Inside the short-circuit release of a breaker, a coil pulls a steel plunger toward a fixed core. Please design the core. All heights are from the inner face of the yoke leg it stands on.

- The leg is 1.2 mm thick with a 3.7 mm hole, and must pass its magnetism into the core.
- A plastic tube, 7 mm outside, 6 mm inside and 17.4 mm long, guides the plunger. A housing stop at 18.3 mm limits the tube's far end.
- The plunger's face rests at 9.6 mm and has to land on the core after 3.1 mm.
- A 1.8 mm striker rod runs from the plunger through the core and out below the yoke.
- The plunger's return spring is 2.8 mm across and about 4.6 mm long when solid. It has to be 8.5 mm long with the plunger at rest.

The coil's bore is 7.5 mm. The core must not jump toward the plunger when the coil fires. We use 1,000,000 a year.

Low-carbon steel carries the magnetism well and keeps little of it afterwards. A round stepped part in these numbers is cheapest cold headed, here in C10C with 4 µm of zinc.

From the yoke up, a 3.6 mm spigot fills the leg's thickness and centres the core. A flange, 6.8 mm across and 0.8 mm thick, sits on the leg. The tube stands on this flange and is stopped at its far end, so the core has only about 0.1 mm to move when the coil fires. The 5.9 mm body fits in the tube and ends at 6.5 mm, where the plunger lands after its 3.1 mm.

The spring sits in a 3.0 mm pocket with its floor at 1.1 mm, which gives it 8.5 mm at rest. With the plunger home it still has 5.4 mm, more than its solid length, so steel meets steel. The wall round the pocket is 1.45 mm. A 2.0 mm hole through the floor clears the striker by 0.1 mm all round.

CAD program (build123d, mm):

```python
"""Core."""

from build123d import *

PLAY = 0.1
STRIP_W = 7
YOKE = ([(-38.2, 40.6), (-27.8, 40.6), (-27.8, 57.9), (-35, 57.9)], 1.2, STRIP_W, 0.8)
CORE_L = 6.5
CORE_FLANGE = 0.8
CORE_FLOOR = 1.1
CORE_SPIGOT = 3.6
TUBE_D = 7
TUBE_BORE = 6
STROKE = 3.1
STRIKER_D = 1.8
PLUNGER_SPRING = (0.35, 2.8, 11, 11.8, CORE_L - CORE_FLOOR + STROKE)  # its 3.1 N hold the plunger to 6 In


def core_profile():
    r, spigot, bore, pocket = TUBE_BORE / 2 - 0.05, CORE_SPIGOT / 2, STRIKER_D / 2 + PLAY, PLUNGER_SPRING[1] / 2 + PLAY
    return [(bore, -YOKE[1]), (spigot, -YOKE[1]), (spigot, 0), (TUBE_D / 2 - PLAY, 0), (TUBE_D / 2 - PLAY, CORE_FLANGE),
            (r, CORE_FLANGE), (r, CORE_L), (pocket, CORE_L), (pocket, CORE_FLOOR), (bore, CORE_FLOOR)]


profile = core_profile()

with BuildPart() as p:
    with BuildSketch(Plane.XZ):
        Polygon(*profile, align=None)
    revolve(axis=Axis.Z)

result = p.part
```
